The underside of a robot's plastic hood has to be drawn up to a metal floor plate above it, with the gap between them filled.

- The floor plate's underside is flat and level, with an M4 thread at the fixing point.
- Below it lies the hood's skin, 3 mm ABS, which falls 4.5° toward the rear. At the fixing point the gap is 7.1 mm.
- The skin has a 10 mm hole there for the screw and its driver.
- The skin's free edge runs fore and aft, 9 mm inboard of the fixing point. Nothing may show past it.
- The part stays on the skin when the hood comes off.
- Staff may pull the skin down with 100 N at this point.
- 80 a year.

The part is a wedge, since one face is level and the other falls 4.5°. Over its 32 mm length it grows from 5.8 to 8.3 mm high. It is 16 wide, so it stops 1 mm short of the skin's edge.

It stays on the skin, so it is bonded there. ABS on ABS can be joined with solvent cement, which decides the material. Printed solid, it gives the cement a full face: 16 × 32 less the skin's 10 mm hole is about 430 mm², and 100 N on that is only 0.23 MPa.

The screw comes up through the skin's hole. A 9 mm recess takes its head, and above that 5 mm of solid block with a 4.8 mm hole is clamped against the floor plate. The screw thus presses on the block and never squeezes the thin skin.

It is printed lying on one of its long sides, so that the level face and the slope both stand upright and come out straight. With the level face down, layers of 0.2 mm would cut the slope into steps 2.5 mm long, and solvent cement doesn't fill such gaps.

CAD program (CadQuery, mm):

```python
"""Front belly block."""

import math
import cadquery as cq


def tan(degrees):
    return math.tan(math.radians(degrees))


def cos(degrees):
    return math.cos(math.radians(degrees))


WALL = 3  # formed and hot-bent ABS
LUG_W = 32
ACCESS_HOLE = 10
HOOD_Z0 = 848
HOOD_Z1 = 1336
HOOD_MID = (HOOD_Z0 + HOOD_Z1) / 2
FACE_Y = -270
FACE_LEAN = 11.5
BELLY_SLOPE = 4.5
FLOOR_Z = 853
BELLY_BLOCK_YS = (-255, 150)
BELLY_BLOCK_W = 16
BELLY_GRIP = 5
BELLY_START = FACE_Y - (HOOD_MID - HOOD_Z0) * tan(FACE_LEAN)


def belly_z(y):
    """The height of the belly's outer face."""
    return HOOD_Z0 - (y - BELLY_START) * tan(BELLY_SLOPE)


y = BELLY_BLOCK_YS[0]

under = [(u, belly_z(y + u) + WALL / cos(BELLY_SLOPE) - FLOOR_Z) for u in (-LUG_W / 2, LUG_W / 2)]
wedge = (
    cq.Workplane("YZ")
    .polyline([*under, (LUG_W / 2, 0), (-LUG_W / 2, 0)])
    .close()
    .extrude(BELLY_BLOCK_W / 2, both=True)
    .copyWorkplane(cq.Workplane("XY"))
    .circle(4.8 / 2)
    .cutBlind(-BELLY_GRIP)
    .copyWorkplane(cq.Workplane("XY", origin=(0, 0, -BELLY_GRIP)))
    .circle((ACCESS_HOLE - 1) / 2)
    .cutBlind(under[1][1])
)

result = wedge
```
